Please design the body of a 1.5 mm grooving tool. It fills a 16 × 16 mm ISO 5610 lathe slot, gripped from 35 mm behind the edge, and presses a double-ended insert down when an M4 screw is tightened.

Datum: cutting edge, left side, base; x back, y across, z up.

- Edge: x 0, y 0.6, z 16. Rear end: x 125.
- Insert: enters from the front, falls 3° rearward. 13.8 mm long, 5 mm high, top 0.9 mm above its edge; 120° V grooves, 0.8 mm wide, top and bottom; 8° end flanks.
- Screw: axis through x 11.4, y 8.6, z 19.2, top leaning 23° forward. Its 6 mm head has a 50° cone, bearing 1.7 mm below that point; its tip is 18.7 mm below.

The edge takes 400 N down and 160 N back. The screw pulls 2.2 kN; design for 3.9. 16 mm bars are parted to centre, under coolant. 5,000 a year.

The body must enter a 1.5 mm groove and also act as a spring. Blade and finger are 1.2 mm thick, which leaves 0.15 mm to each groove wall. Beside them the head is hollowed to a 9 mm radius, to clear the 8 mm radius of the bar.

A 1.2 mm slot frees the clamp, and the steel above its 2 mm end hole is the hinge. The screw sits 8 mm to the side of the finger and twists it, so the leaf thickens from 2 mm on the left to 4.2 mm on the far side. The hole ends at x 30.5, ahead of the lathe's grip.

Ridges above and below enter the insert's grooves, and a stop meets its rear flank below the idle edge. A throat of 1.6 mm radius avoids a sharp corner at the finger's root.

I choose H13 at 52 HRC for its high yield. It is milled, hardened and ground on the shank. The slot is then wire-cut, and the ridges are sunk last.

The model shows the clamp standing open, as it is cut. A finger cut to the clamp's shut position would touch the insert's groove and leave the insert no play to enter. So the finger's ridge is cut 0.08 mm higher, and the screw bends it down onto the insert. The screw's seat is cut 0.08 mm further back than the thread, so that closing brings the two in line.

The model, in CadQuery:

```python
"""Holder, drawn as it is cut, with its clamp standing open."""

from math import cos, radians, sin, sqrt, tan
import cadquery as cq

length = 125
shank = 16  # square section to ISO 5610, with the edge at its height
shank_band = 0.05  # plus or minus; ISO 5610 allows undersize only (h13)
square = shank - shank_band
head_length, head_height = 19.5, 19.8  # the head ends in a 45 degree ramp
crown_front, slope_angle = 12.9, 23  # the slope carries the screw
blade, blade_setback = 1.2, 0.7  # the finger is as thick as the blade
toe_length, toe_angle = 7.5, 30
finger_tip, finger_top, finger_angle = 5.4, 10, 30
relief_radius, root_radius = 9, 0.5  # room about the cutting edge to part a 16 mm bar
corner_x, corner_angle = 9.6, 33  # the far front corner is cut away from here
slot_width, leaf = 1.2, 2  # the leaf over the slot's round end is the clamp's hinge
hinge_x, hinge_hole = 23.5, 2
hinge_fall, hinge_skew = 8, 20  # the leaf grows thicker and longer toward the far side, where the screw twists it down
slot_bend, slot_mouth = 8.7, 6.5  # ahead of its bend the slot rises, so that its mouth lies level across the head
insert_length = 13.8
insert_top, insert_bottom = 0.9, -4.1
front_clearance = 8  # 5 degrees are left in the tilted seat
vee_width, vee_slope = 0.8, 30
seat_tilt = 3
pocket_front, pocket_end, pocket_floor, pocket_radius = 10.8, 14.8, -5.6, 1
pocket_depth, seat_radius, seat_length = 2, 0.5, 13
stop_top = -2.3  # the stop ends well below the idle edge
ridge_flat = 0.2  # the ridges bear on their flanks
throat_radius = 1.6  # a round throat, open to the slot, spreads the stress at the finger's root
lead_start, lead_end = 7.2, 8.2  # the finger's ridge leads in here, and so grips near its root
finger_play = 0.08  # the finger's underside is cut this much higher, so that the insert can enter; the screw bends it down
screw_x, screw_proud = 11.4, 0.3
head_cone = 25  # a 50 degree seat; its friction locks the screw and limits its pull to what the thin finger bears
bearing_circle = 5.5
bearing_depth = 2
thread = 4
pitch = 0.7
recess, clearance_hole, clearance_depth = 6.2, 4.5, 14  # deep, for a long free length of screw
seat_offset = 0.08  # the screw's seat is cut this far behind the thread, so that closing brings the two in line
drill_point = 140


def tangent(angle):
    return tan(radians(angle))


def on_slope(x):
    return head_height - (crown_front - x) * tangent(slope_angle)


def on_stop(z):
    return insert_length + z * tangent(front_clearance)


def on_vee(y):
    """Height of a V flank over the insert's middle, y from its point."""
    return (insert_top - insert_bottom) / 2 + (abs(y) - vee_width / 2) * tangent(vee_slope)


def on_cone(diameter):
    return cone_tip + diameter / 2 / tangent(head_cone)


def point_length(diameter):
    return diameter / 2 / tangent(drill_point / 2)


def on_blade_front(x, z, angle):
    """Where a line through (x, z) meets the tilted front of the blade."""
    front = blade_setback / cos(radians(seat_tilt)) + (z - shank) * tangent(seat_tilt)
    reach = (front - x) / (1 - tangent(angle) * tangent(seat_tilt))
    return x + reach, z + reach * tangent(angle)


def plane_at(location, name):
    """A named plane, carried along to a location."""
    return cq.Plane(location * cq.Location(cq.Plane.named(name)))


seat = cq.Location((0, blade / 2, shank), (0, 1, 0), seat_tilt)
screw_seat = cq.Location((screw_x, (blade + shank) / 2, on_slope(screw_x)), (0, 1, 0), -slope_angle)
seat_middle = (insert_top + insert_bottom) / 2
cone_tip = screw_proud - bearing_depth - bearing_circle / 2 / tangent(head_cone)  # point of the screw's seat, from the slope
hole_length = on_slope(screw_x) / cos(radians(slope_angle)) + thread / 2 * tangent(slope_angle)
slot_top = square - leaf
hinge = cq.Location((hinge_x, 0, slot_top), (1, 0, 0), -hinge_fall) * cq.Location((0, 0, 0), (0, 0, 1), -hinge_skew)
toe = on_blade_front(toe_length, 0, -toe_angle)
nose = on_blade_front(finger_top, head_height, finger_angle)
ramp_top = head_length - (head_height - square)
outline = [(length, 0), (length, square), (head_length, square), (ramp_top, head_height), (finger_top, head_height), nose, toe, (toe_length, 0)]
pocket_top = seat_middle + on_vee(blade / 2) + finger_play
pocket = [(pocket_front, pocket_floor, pocket_radius), (on_stop(pocket_floor), pocket_floor, pocket_radius), (on_stop(stop_top), stop_top, 0),
          (pocket_end, stop_top, 0), (pocket_end, pocket_top, pocket_radius), (pocket_front, pocket_top, pocket_radius)]
seat_back, throat_back = pocket_depth - blade / 2, blade / 2 + throat_radius * (1 + sin(radians(vee_slope)))
ridge = [(y, on_vee(y), 0) for y in (-blade, -ridge_flat / 2, ridge_flat / 2)]
seat_lower = [(y, -z, 0) for y, z, _ in ridge] + [(seat_back, -on_vee(seat_back), seat_radius), (seat_back, stop_top - seat_middle, 0)]
seat_upper = [(throat_back, stop_top - seat_middle, 0), (throat_back, on_vee(throat_back) + finger_play, throat_radius),
              *[(y, z + finger_play, 0) for y, z, _ in ridge[::-1]]]
bend = (slot_bend - hinge_x) * cos(radians(hinge_skew))
slot_roof = [(0, 0), (bend, 0), (bend - slot_mouth, slot_mouth * tangent(hinge_fall) / sin(radians(hinge_skew)))]
slot_floor = [(x, z - slot_width) for x, z in slot_roof[:0:-1]]
slot_end = (-sqrt(slot_width * (hinge_hole - slot_width)), -slot_width)  # where the floor runs into the round end
lead_in = [(lead_end, seat_middle + on_vee(ridge_flat / 2) + finger_play), (lead_start, pocket_top), (finger_tip - 1, pocket_top)]


def rounded(corners):
    """A polygon through (u, v, radius)."""
    shape = cq.Sketch().face(cq.Wire.makePolygon([cq.Vector(u, v, 0) for u, v, _ in corners], close=True))
    for u, v, radius in corners:
        if radius:
            shape = shape.vertices(cq.selectors.NearestToPointSelector((u, v, 0))).fillet(radius).reset()
    return shape


def work_relief():
    """What is cut from the head beside the blade: the hollow for the bar, and the screw's slope."""
    bottom = shank - relief_radius
    return (
        cq.Workplane("XZ", origin=(0, blade, 0))
        .moveTo(-shank, bottom)
        .lineTo(0, bottom)
        .threePointArc((relief_radius * sin(radians(45)), shank - relief_radius * cos(radians(45))), (relief_radius, shank))
        .lineTo(relief_radius, on_slope(relief_radius))
        .lineTo(head_length, on_slope(head_length))
        .lineTo(head_length, 2 * shank)
        .lineTo(-shank, 2 * shank)
        .close()
        .extrude(-shank)
        .faces("<Y")
        .edges()
        .fillet(root_radius)
    )


holder = cq.Workplane("XZ").polyline(outline).close().extrude(-square).cut(work_relief())

# Far front corner
corner_run = shank * tangent(corner_angle)
holder = holder.cut(
    cq.Workplane("XY", origin=(corner_x, square, 0))
    .polyline([(corner_run, shank), (-corner_run, shank), (-corner_run, -shank)])
    .close()
    .extrude(2 * shank, both=True)
)

# Blunt tip of the finger
holder = holder.cut(
    cq.Workplane("XY", origin=(finger_tip - shank, 0, slot_top)).box(shank, shank, shank, centered=False)
)

# Seat, with a ridge on the blade and one under the finger
holder = holder.cut(
    cq.Workplane(plane_at(seat * cq.Location((0, 0, seat_middle)), "YZ"))
    .placeSketch(rounded(seat_lower + seat_upper))
    .extrude(seat_length)
)

# Rear of the pocket: the stop, with a relief below it and another round the idle edge; lead-in at the front
blade_side = plane_at(seat * cq.Location((0, -blade / 2, 0)), "XZ")
holder = holder.cut(cq.Workplane(blade_side).placeSketch(rounded(pocket)).extrude(-pocket_depth))
holder = holder.cut(cq.Workplane(blade_side).polyline([*lead_in, (finger_tip, 0)]).close().extrude(-pocket_depth))

# Slot; the steel above its round end is the clamp's hinge
holder = holder.cut(
    cq.Workplane(plane_at(hinge, "XZ"))
    .polyline([*slot_roof, *slot_floor, slot_end])
    .threePointArc((hinge_hole / 2, -hinge_hole / 2), (0, 0))
    .close()
    .extrude(2 * shank, both=True)
)

# Screw hole, square to the slope, with its thread low in the body
holder = holder.cut(
    cq.Workplane(plane_at(screw_seat, "XZ"))
    .polyline([(0, 1), (clearance_hole / 2, 1),
               (clearance_hole / 2, -clearance_depth), (thread / 2, -clearance_depth - point_length(clearance_hole - thread)),
               (thread / 2, -hole_length - pitch), (0, -hole_length - pitch)])
    .close()
    .revolve(360, (0, 0, 0), (0, 1, 0))
)

# Recess and seat for the screw's head in the clamp, set behind the thread
holder = holder.cut(
    cq.Workplane(plane_at(screw_seat * cq.Location((seat_offset, 0, 0)), "XZ"))
    .polyline([(0, 1), (recess / 2, 1), (recess / 2, on_cone(recess)), (0, cone_tip)])
    .close()
    .revolve(360, (0, 0, 0), (0, 1, 0))
)

result = holder
```
